- Middle layer of a model servo's housing, between two covers; carries motor, angle sensor and the feet of two gear axles.
- Datum: centre of the servo's underside, x along its length, z up, mm.
- Outline 23.5 × 11.64. Covers meet it at z 7.3 and 16.0; their walls are 0.95 thick.
- Motor: x −5.7, a 10 round can with flats 8 apart along x, 12 high, top at z 14.0, nose 3.6 × 0.8 above.
- Gear pin: 1.2 across, x −0.1, foot at z 11.4. Its gear's underside: z 15.04.
- Barbed bush: 3.03 across, x 5.9, z 11.65 to 14.8. A 1.42 spindle continues below.
- 9.63 wheels turn on both axes above z 15.
- Potentiometer: x 5.9, 8.8 × 8.2 with its corners cut off by 1.5, top at z 10.85. Two ribs of the bottom cover, 0.8 thick at x 7.5, one at each side wall, reach up to z 7.3 to hold it.
- Screws: 1.2, at x ±10.45, y ±4.52.
- Three 1.1 wires cross the +x end on a ledge at z 3.3, and must resist tugs.
- Side loads: bush 45 N, pin 35 N.
- 100,000 a year.

Gear centres matter most here, so the seats of motor nose, pin and bush are all formed from above, in one half of an injection mould. PA6-GF30 is stiff enough for the axles: 45 N on a 3.0 × 3.15 mm seat is 5 MPa, and 35 N on the pin's 3.6 mm of depth is 8 MPa.

The deck is only 0.8 mm thick, so bosses hang below it to give the seats that depth. Each has a 0.8 mm floor, and the one under the bush is pierced 1.8 mm for the spindle. A pad at z 15.0 is the thrust face of the first gear.

Ribs 7.9 mm apart crush onto the 8 mm motor, and others grip the potentiometer, so neither needs a screw. Side walls are 1.5 mm where they carry the lips that locate the bottom cover. A 4 mm wide tongue reaches down to z 4.2. That leaves 0.9 mm for the 1.1 mm wires and clamps them.

CAD program (CadQuery, mm):

```python
"""Middle case."""

import math
import cadquery as cq

CASE_L = 23.5
CASE_W = 11.64
CORNER_R = 0.4
LOW_SEAM_Z = 7.3
HIGH_SEAM_Z = 16.0
CASE_DRAFT = 0.5
TONGUE_W = 4.0
TONGUE_Z = 4.2
OUTPUT_X = 5.9
CENTRES = 6.0
PIN_X = OUTPUT_X - CENTRES
WALL = 0.95
SIDE_WALL = 1.5  # walls of the middle case that carry lips
CASE_FIT = 0.05  # a side, at lips, lugs and tongue
RIM_H, LIP_H, LIP_DRAFT = 0.8, 0.5, 3
RIM_T, RIM_END_X, LUG_L = 0.7, -4.4, 1.6  # lip and lugs that locate the gear cover
LEAD_IN, SMALL_LEAD_IN = 0.3, 0.15  # the smaller where a rim is too thin for the other
INSIDE_R, FLOOR_R = 0.4, 0.25
DECK_UNDER_Z, DECK_Z = 14.0, 14.8
BUSH_BOSS_D, BUSH_FLOOR, SPINDLE_WAY_D = 5.0, 0.8, 1.8  # boss under the deck
PIN_BOSS_D, PIN_FLOOR = 2.8, 0.8  # boss under the deck
PAD_D, PAD_Z = 3.4, 15.0  # thrust face under the first gear
PARTITION_H = 5.5
MOTOR_GAP = 0.04  # round the can
RIB_W, RIB_L, RIB_PITCH, RIB_GRIP = 0.8, 1.1, 3.6, 2.4  # crush ribs that grip motor and potentiometer
RIB_CRUSH = 0.05  # a side
CRUSH, PIN_CRUSH = 0.04, 0.012  # on diameter, in seats that locate a part which a shoulder holds
WHEEL_ROOM_D = 10.0
REST_X = 7.5
SCREW_INSET = 1.3
SCREW_HOLE_D = 1.3
SCREW_PLACES = [(sx * (CASE_L / 2 - SCREW_INSET), sy * (CASE_W / 2 - SCREW_INSET)) for sx in (-1, 1) for sy in (-1, 1)]
TEETH_MODULE, MOTOR_TEETH, FIRST_TEETH = 0.2, 9, 47
MOTOR_X = PIN_X - TEETH_MODULE * (MOTOR_TEETH + FIRST_TEETH) / 2
PIN_D = 1.2
PIN_Z = 11.4
BUSH_HOLE_D = 3.0
MOTOR_D = 10.0
MOTOR_FLATS = 8.0
MOTOR_NOSE_D = 3.6
POT_L = 8.8
POT_W = 8.2
POT_H = 3.5
POT_Z = LOW_SEAM_Z + CASE_FIT + POT_H
BUSH_Z = POT_Z + BUSH_FLOOR


def lean(height, angle):
    return height * math.tan(math.radians(angle))


def block(x, length, width, z0, z1, angle=0):
    """A rectangular block, true to size at z0, drawn out to z1 with walls that lean in by the angle."""
    return cq.Workplane(origin=(x, 0, z0)).rect(length, width).extrude(z1 - z0, taper=angle)


def case_room(z0, z1, angle, side_wall=WALL, fit=0.0):
    """The inside of the case at a seam: a rectangle less the four screw posts, with its corners rounded."""
    inset = fit + INSIDE_R
    x, y = CASE_L / 2 - WALL - inset, CASE_W / 2 - side_wall - inset
    post_x, post_y = CASE_L / 2 - SCREW_INSET, CASE_W / 2 - SCREW_INSET
    post_r = SCREW_INSET + inset
    end_x = post_x - math.sqrt(post_r**2 - (post_y - y) ** 2)
    end_y = post_y - math.sqrt(post_r**2 - (post_x - x) ** 2)
    mid_x, mid_y = post_x - post_r * math.sqrt(0.5), post_y - post_r * math.sqrt(0.5)

    def outline(z, corner_r):
        return (
            cq.Workplane(origin=(0, 0, z))
            .moveTo(x, -end_y)
            .lineTo(x, end_y)
            .threePointArc((mid_x, mid_y), (end_x, y))
            .lineTo(-end_x, y)
            .threePointArc((-mid_x, mid_y), (-x, end_y))
            .lineTo(-x, -end_y)
            .threePointArc((-mid_x, -mid_y), (-end_x, -y))
            .lineTo(end_x, -y)
            .threePointArc((mid_x, -mid_y), (x, -end_y))
            .close()
            .offset2D(corner_r, "arc")
            .val()
        )

    wires = [outline(z0, INSIDE_R), outline(z1, INSIDE_R - lean(abs(z1 - z0), angle))]
    return cq.Workplane(obj=cq.Solid.makeLoft(wires, True))


def core_pin(x, d, z0, z1, angle=CASE_DRAFT, y=0):
    """A round hole that has its diameter at z0 and narrows with the draft toward z1."""
    height = abs(z1 - z0)
    way = cq.Vector(0, 0, math.copysign(1, z1 - z0))
    return cq.Workplane(obj=cq.Solid.makeCone(d / 2, d / 2 - lean(height, angle), height, cq.Vector(x, y, z0), way))


def mouth(x, d, z, way, lead_in=LEAD_IN):
    """The lead-in of a round hole that opens at z and runs up (1) or down (-1) from there."""
    return cq.Workplane(obj=cq.Solid.makeCone(d / 2 + lead_in, d / 2, lead_in, cq.Vector(x, 0, z), cq.Vector(0, 0, way)))


def motor_room(floor_z):
    """Eases the long walls where the round of the can passes them; widest at the lower seam."""
    d = MOTOR_D + 2 * (MOTOR_GAP + lean(abs(floor_z - LOW_SEAM_Z), CASE_DRAFT))
    flats = block(MOTOR_X, MOTOR_FLATS + 2 * MOTOR_GAP, 2 * d, LOW_SEAM_Z, floor_z, CASE_DRAFT)
    return core_pin(MOTOR_X, d, LOW_SEAM_Z, floor_z).intersect(flats)


def crush_ribs(slots, grip_z):
    """Ribs that hang from the deck and grip from grip_z down, straight where they grip, and with a lead-in at their ends."""
    return slots.extrude(-(DECK_UNDER_Z - grip_z + RIB_GRIP)).faces("<Z").edges().chamfer(LEAD_IN)


def gear_bay(z0, z1, angle):
    """The room of the gears, between the lip and round the two wheels."""
    return (
        case_room(z0, z1, angle, fit=CASE_FIT + RIM_T)
        .intersect(block(PIN_X - CASE_L / 2, CASE_L, CASE_W, z0, z1))
        .union(core_pin(PIN_X, WHEEL_ROOM_D, z0, z1, angle))
        .union(core_pin(OUTPUT_X, WHEEL_ROOM_D, z0, z1, angle))
    )


lip_t = SIDE_WALL - WALL - CASE_FIT
partition_x = MOTOR_X + MOTOR_FLATS / 2 + SMALL_LEAD_IN

rim_top_z = HIGH_SEAM_Z + RIM_H
rim = (
    case_room(HIGH_SEAM_Z, rim_top_z, LIP_DRAFT, fit=CASE_FIT)
    .intersect(block(RIM_END_X - CASE_L / 2, CASE_L, 2 * CASE_W, HIGH_SEAM_Z, rim_top_z, LIP_DRAFT))
    .union(block((PIN_X + OUTPUT_X) / 2, LUG_L, CASE_W - 2 * (WALL + CASE_FIT), HIGH_SEAM_Z, rim_top_z, LIP_DRAFT))
    .cut(gear_bay(HIGH_SEAM_Z, rim_top_z, -LIP_DRAFT))
)
room = (
    case_room(LOW_SEAM_Z, DECK_UNDER_Z, CASE_DRAFT, SIDE_WALL)
    .intersect(block(SIDE_WALL, CASE_L, CASE_W, LOW_SEAM_Z, DECK_UNDER_Z, CASE_DRAFT))
    .faces(">Z")
    .edges()
    .fillet(FLOOR_R)
)
partition = block(
    partition_x + WALL / 2, WALL, CASE_W - SIDE_WALL, DECK_UNDER_Z, DECK_UNDER_Z - PARTITION_H, CASE_DRAFT
)
from_x, to_x = partition_x - WALL, REST_X - RIB_W / 2 - CASE_FIT
lip_y = (CASE_W - 2 * SIDE_WALL + lip_t) / 2
lips = (
    cq.Workplane(origin=(0, 0, LOW_SEAM_Z))
    .pushPoints([((from_x + to_x) / 2, -lip_y), ((from_x + to_x) / 2, lip_y)])
    .rect(to_x - from_x, lip_t)
    .pushPoints([(SIDE_WALL - CASE_L / 2 - lip_t / 2, 0)])
    .rect(lip_t, CASE_W - 4 * SCREW_INSET - 2 * INSIDE_R)
    .extrude(-LIP_H, taper=LIP_DRAFT)
)
tongue = block((CASE_L - WALL) / 2, WALL, TONGUE_W, LOW_SEAM_Z, TONGUE_Z, CASE_DRAFT)
motor_ribs = (
    cq.Workplane(origin=(MOTOR_X, 0, DECK_UNDER_Z))
    .rarray(MOTOR_FLATS - 2 * RIB_CRUSH + RIB_L, RIB_PITCH, 2, 2)
    .slot2D(RIB_L, RIB_W)
)
pot_ribs = (
    cq.Workplane(origin=(OUTPUT_X, 0, DECK_UNDER_Z))
    .rarray(RIB_PITCH, POT_W - 2 * RIB_CRUSH + RIB_L, 2, 2)
    .slot2D(RIB_L, RIB_W, 90)
)
for side, length in ((-1, PIN_BOSS_D), (1, RIB_L)):
    pot_ribs = pot_ribs.pushPoints([(side * (POT_L / 2 - RIB_CRUSH + length / 2), 0)]).slot2D(length, RIB_W)

case = (
    cq.Workplane(origin=(0, 0, LOW_SEAM_Z))
    .placeSketch(cq.Sketch().rect(CASE_L, CASE_W).vertices().fillet(CORNER_R))
    .extrude(HIGH_SEAM_Z - LOW_SEAM_Z, taper=CASE_DRAFT)
)

# The gear deck lies in a tray; a lip round the motor's end and a lug each side between the wheels locate the gear cover
case = case.cut(gear_bay(HIGH_SEAM_Z, DECK_Z, CASE_DRAFT)).union(rim)
case = case.union(cq.Workplane(origin=(PIN_X, 0, DECK_Z)).circle(PAD_D / 2).extrude(PAD_Z - DECK_Z))

# Pockets of motor and potentiometer, with a partition, grip ribs, and the bosses of gear pin and bush
case = case.cut(room).cut(motor_room(DECK_UNDER_Z)).union(partition)
case = case.union(crush_ribs(motor_ribs, DECK_UNDER_Z - INSIDE_R)).union(crush_ribs(pot_ribs, POT_Z))
for x, d, end_z in ((PIN_X, PIN_BOSS_D, PIN_Z - PIN_FLOOR), (OUTPUT_X, BUSH_BOSS_D, POT_Z)):
    case = case.union(core_pin(x, d, DECK_UNDER_Z, end_z))

# Lips that locate the bottom cover
case = case.union(lips)

# Tongue that squeezes the lead against the floor of its notch
case = case.union(tongue)

# Seats of motor nose, gear pin and bush, and the screw holes; the floor under the bush takes the push on a horn
for x, d, floor_z, mouth_z, way in ((MOTOR_X, MOTOR_NOSE_D - CRUSH, DECK_UNDER_Z, DECK_UNDER_Z, 1),
                                    (PIN_X, PIN_D - PIN_CRUSH, PIN_Z, PAD_Z, -1), (OUTPUT_X, BUSH_HOLE_D, BUSH_Z, DECK_Z, -1)):
    case = case.cut(cq.Workplane(origin=(x, 0, floor_z)).circle(d / 2).extrude(HIGH_SEAM_Z - floor_z))
    case = case.cut(mouth(x, d, mouth_z, way))
case = case.cut(cq.Workplane(origin=(OUTPUT_X, 0, BUSH_Z)).circle(SPINDLE_WAY_D / 2).extrude(-BUSH_FLOOR))
for x, y in SCREW_PLACES:
    d = SCREW_HOLE_D + 2 * lean(HIGH_SEAM_Z - LOW_SEAM_Z, CASE_DRAFT)
    case = case.cut(core_pin(x, d, LOW_SEAM_Z, HIGH_SEAM_Z, y=y))

result = case
```
